Two of a toy quadcopter's four propellers turn clockwise seen from above, at up to 36,500 rpm, where each should lift 0.16 N; 200,000 of this hand are needed a year. Measured from the motor's front face, its 0.8 mm shaft ends at 4.5 mm, a fixed motor cap reaches 1.0 mm, and a cage that can bend inward begins at 8.5 mm, with its nearest side 25.5 mm from the axis. The motor's torque peaks at 1 mN m, crashes are frequent, and a parent must be able to pull the propeller off by hand and tell it from the opposite hand.

At 43 mm across, the blades keep 4 mm from the cage. PA6 takes knocks without splitting and is injection-moulded with a parting that follows the twist. The blades have 20 mm of pitch, 6% camber and are 0.68 mm thick. Their chord peaks at 5.6 mm and narrows toward the tip.

At full speed the pull at the blade's root is about 1,130 kg/m³ x (3,820 rad/s)² x 1.06e-6 m³ / 0.0029 m = 6 MPa, which is low for nylon.

The bore is 3 mm deep, so the shaft bottoms while the hub is still 0.5 mm from the cap. Only its last 1 mm, at 0.75 mm, grips. The rest, at 0.82 mm, guides the propeller on straight and keeps the pull-off force down. The rounded spinner ends 2.1 mm short of the cage. One pip on each blade marks this hand.

The part in CadQuery (millimetres):

```python
"""Propeller CW. Turns clockwise, seen from above in flight.

The hub's open end lies on z = 0, 1.5 mm from the motor's front face, and -Z points away from the motor, the way the thrust acts.
MOTOR_Z and PROP_Z are the heights of that face and that end in the whole craft.
"""

import math
import cadquery as cq

MOTOR_Z = 10.5
SHAFT_OUT = 4.5
PROP_D, PROP_Z = 43, 9
PROP_PITCH, BLADE_MOST_ANGLE = 20, 30
PROP_HUB_D, PROP_HUB_H, PROP_SPINNER_H, BLADE_Z = 3.3, 3.4, 1.5, 1.9
PROP_BORE, PROP_BORE_DEPTH = 0.75, PROP_Z - MOTOR_Z + SHAFT_OUT  # the shaft bottoms before the hub meets the holder
PROP_GRIP, PROP_GUIDE_D = 1, 0.82  # only the bore's end grips, with about 30 N, and the rest guides
BLADE_T = 0.68
BLADE_CAMBER = 0.06  # of the chord
AEROFOIL = ((0.44, 0.55), (0.3, 0.9), (0.15, 1), (-0.1, 0.92), (-0.3, 0.7), (-0.45, 0.38))  # share of the chord ahead of its middle, share of the thickness
BLADE_CHORDS = ((0.8, 2.2), (3, 3.9), (5.5, 5.2), (9, 5.6), (13, 5.2), (17, 4.5), (20, 3.8), (PROP_D / 2, 2.6))  # radius, chord
PIP_D, PIP_H, PIP_PITCH = 0.8, 0.25, 1.4  # one pip marks a clockwise propeller and its arm, two an anticlockwise one
BLADE_PIP_R = 5.5


def pips(spin):
    return range(1 if spin > 0 else 2)


def blade_angle(radius):
    return min(BLADE_MOST_ANGLE, math.degrees(math.atan(PROP_PITCH / (2 * math.pi * radius))))


def on_blade(spin, radius, chord, share, off=0):
    """A point (y, z) of a blade's section, off its cambered middle line, which bulges toward the thrust."""
    y, z = spin * share * chord, off + BLADE_CAMBER * chord * (4 * share ** 2 - 0.5)
    angle = math.radians(-spin * blade_angle(radius))
    return (y * math.cos(angle) - z * math.sin(angle), y * math.sin(angle) + z * math.cos(angle))


spin = 1

outline = [*AEROFOIL[2:], (-0.5, 0), *((share, -thick) for share, thick in reversed(AEROFOIL)), (0.5, 0), *AEROFOIL[:2]]
sections = []
for radius, chord in BLADE_CHORDS:
    points = [on_blade(spin, radius, chord, share, thick * BLADE_T / 2) for share, thick in outline]
    section = cq.Workplane("YZ", origin=(radius, 0, -BLADE_Z)).spline(
        points, periodic=True, parameters=list(range(len(points) + 1)), makeWire=True
    )
    sections.append(section.val())
blade = cq.Workplane(obj=cq.Solid.makeLoft(sections))
for k in pips(spin):
    pip = cq.Solid.makeCone(
        PIP_D / 2, PIP_D / 2 - 0.1, BLADE_T / 2 + PIP_H,
        pnt=cq.Vector(BLADE_PIP_R + k * PIP_PITCH, 0, -BLADE_Z - BLADE_T / 2), dir=cq.Vector(0, 0, -1),
    )
    blade = blade.union(cq.Workplane(obj=pip))

# the spinner's arc leaves the hub along (-0.15, -1) and ends at the tip
spinner_r = PROP_HUB_D / 2 - 0.1
leave = math.atan2(-1, -0.15)
to_tip = math.atan2(-PROP_SPINNER_H, -spinner_r)
to_middle = (leave + to_tip) / 2
reach = math.hypot(spinner_r, PROP_SPINNER_H) / 2 / math.cos((leave - to_tip) / 2)
spinner_middle = (spinner_r + reach * math.cos(to_middle), -PROP_HUB_H + reach * math.sin(to_middle))

hub = (
    cq.Workplane("XZ")
    .polyline([
        (0, -PROP_HUB_H - PROP_SPINNER_H), (0, -PROP_BORE_DEPTH), (PROP_BORE / 2, -PROP_BORE_DEPTH), (PROP_BORE / 2, PROP_GRIP - PROP_BORE_DEPTH),
        (PROP_GUIDE_D / 2, PROP_GRIP - PROP_BORE_DEPTH + 0.15), (PROP_GUIDE_D / 2, -0.3), (PROP_GUIDE_D / 2 + 0.3, 0),
        (PROP_HUB_D / 2 - 0.05, 0), (PROP_HUB_D / 2, -BLADE_Z), (spinner_r, -PROP_HUB_H),
    ])
    .threePointArc(spinner_middle, (0, -PROP_HUB_H - PROP_SPINNER_H))
    .close()
    .revolve(360, (0, 0, 0), (0, 1, 0))
)

result = hub.union(blade).union(blade.rotate((0, 0, 0), (0, 0, 1), 180))
```
